A leg support on a therapy machine tilts up from 0° to 60° and locks every 30°; this part is the hinge's moving half, with a 35 mm aluminium post welded upright on it, and it turns on a 10 mm bolt between two fixed steel ears whose inner faces are 48 mm apart. Seen from the side with the load to the right, and angles taken anticlockwise about the bolt, the ears have holes for an 8 mm lock pin at 0° and 180°, and an arc slot from −120° to −60° for a 6 mm stop pin, all at a radius of 14 mm. The load's moment reaches 170 N m, the machine's frame lies 30 mm below the bolt, and we need 300 a year.

A plain round bar does this, in 6061-T6 so that it welds to the post. At 40 mm diameter it clears the frame by 10 mm. A length of 47 mm leaves 0.5 mm beside each ear, and 6 mm of bar either side of the post for the weld.

The lock holes need thought. Three holes 30° apart at a radius of 14 mm would have centres 7.2 mm apart and run into each other at 8.1 mm diameter. So the middle position uses the other ear hole. Hub holes at 180° and 120° meet the ears' 180° hole at 0° and 60° of tilt; one at −30° meets the ears' 0° hole at 30°.

The lock pin sees 170 N m / 14 mm = 12 kN. Spread over 8 × 47 mm of hub, that is 32 MPa.

The 6 mm hole for the stop pin lies at −120°, at the slot's start when the post is upright. All holes go right through, and are drilled after welding so that heat cannot shift them.

CAD program (FreeCAD, mm):

```python
"""Guide hub."""

import math
import FreeCAD as App
import Part
from FreeCAD import Vector

STOP_PIN = 6
GUIDE_HUB_D = 40
GUIDE_HUB_L = 47
GUIDE_STOP = 14
HUB_LOCKS = (180, 120, -30)


def polar(radius, degrees):
    return radius * math.cos(math.radians(degrees)), radius * math.sin(math.radians(degrees))


def hole(at, d, depth):
    return Part.makeCylinder(d / 2, depth, Vector(*at), Vector(0, 0, -1))


def pivot_holes(top, depth, locks):
    return [hole((0, 0, top), 10.1, depth)] + [hole((*polar(GUIDE_STOP, a), top), 8.1, depth) for a in locks]


GUIDE_HUB_PIN = hole((*polar(GUIDE_STOP, -120), GUIDE_HUB_L / 2), STOP_PIN, GUIDE_HUB_L + 4)
GUIDE_HUB_HOLES = [GUIDE_HUB_PIN, *pivot_holes(GUIDE_HUB_L / 2, GUIDE_HUB_L + 4, HUB_LOCKS)]

hub = Part.makeCylinder(GUIDE_HUB_D / 2, GUIDE_HUB_L, Vector(0, 0, -GUIDE_HUB_L / 2))
hub = hub.makeChamfer(0.5, [e for e in hub.Edges if isinstance(e.Curve, Part.Circle)])
for h in GUIDE_HUB_HOLES:
    hub = hub.cut(h)

result = hub
Part.show(result)
```
